Microwaves travel from a magnetron through a rectangular opening to a reaction cavity. Solvent vapour must not travel back the other way if the cavity's liner is damaged. This part closes the opening.

- The opening is 86 mm wide and 25 mm high, between two bolted aluminium blocks. A flat roof closes both from above.
- A recess for the part may be milled from above into the block on the magnetron's side, up to 100 mm wide, 30 mm below the roof and 10 mm deep. It must miss an M4 thread for one of the roof's screws, 13 mm deep, which stands 47 mm to one side of the opening's middle and 8 mm behind the joint between the blocks.
- 400 W at 2.45 GHz pass through with little loss or reflection.
- It meets hot solvent vapour, but no pressure.
- It must come out when the roof is off. 300 a year.

PTFE absorbs hardly any microwave power and resists the solvents, so the barrier is a plain plate of it. Inside PTFE in a guide 86 mm wide the wave is 97 mm long. At 6 mm the plate is a sixteenth of that, thin enough to reflect only about 5% of the power, or 20 W, and thick enough to mill flat.

The plate is 91.2 mm wide and 26.3 mm high. It overlaps the opening by 2.6 mm at each side and 2 mm below, and a soft strip fills the 0.7 mm between its top edge and the roof. Vapour thus meets a lap on three sides and the strip on the fourth. There are no screws, which would be metal in the field: the recess and the roof hold it.

Play is 0.4 mm at each end and 0.05 mm at the back, so it drops in by hand when cool, and has room to grow. PTFE grows by about 0.1 mm per metre and kelvin more than aluminium, so at 80 °C, 60 K up, the plate gains 0.55 mm in width, where it has 0.8 mm, and 0.16 mm in height, where it has 0.7 mm. With only 0.1 mm in width and none in height it would jam, and push up the roof, whose joint with the blocks must stay shut against microwaves. The strip is soft expanded PTFE, 1 mm thick and 5 mm wide, and is laid along the plate's top edge before the roof goes on. The roof presses it to 0.7 mm, and the hot plate to 0.54 mm. As the plate cools, the strip must spring back by the same 0.16 mm to stay tight, which a trial has yet to show. The two rear upright corners have a 3 mm radius, which lets a 6 mm cutter make the recess. The recess is 92 mm wide and 6 mm deep, and with its corner so rounded it leaves 1.4 mm of aluminium before the M4 thread.

The part in CadQuery (millimetres):

```python
"""Guide barrier. Microwaves pass it; it keeps vapour from the magnetron's antenna when the liner is out or damaged.

It is drawn at its place in the machine: the opening's middle is at x = 201, the joint between the blocks at y = 180 with the magnetron's side behind it, and the roof's underside at z = 145.
"""

import cadquery as cq

CAVITY_Y = 114
LOAD_Z = 120
LOAD_H = 25
LOAD_W = 116
GUIDE_X = 201
GUIDE_WALL = 8
ROOF_Z = LOAD_Z + LOAD_H
LOAD_Y = (CAVITY_Y - LOAD_W / 2, CAVITY_Y + LOAD_W / 2)
BARRIER = (92, 6, 27)  # its recess
END_PLAY, TOP_GAP = 0.4, 0.7  # room to grow at each end and under the roof, where a soft strip of expanded PTFE, 1 thick, is pressed into the gap

barrier = (
    cq.Workplane("XY", origin=(GUIDE_X, LOAD_Y[1] + GUIDE_WALL, ROOF_Z - BARRIER[2]))
    .box(BARRIER[0] - 2 * END_PLAY, BARRIER[1] - 0.05, BARRIER[2] - TOP_GAP, centered=(True, False, False))
    .edges("|Z and >Y")
    .fillet(3)
)

result = barrier
```
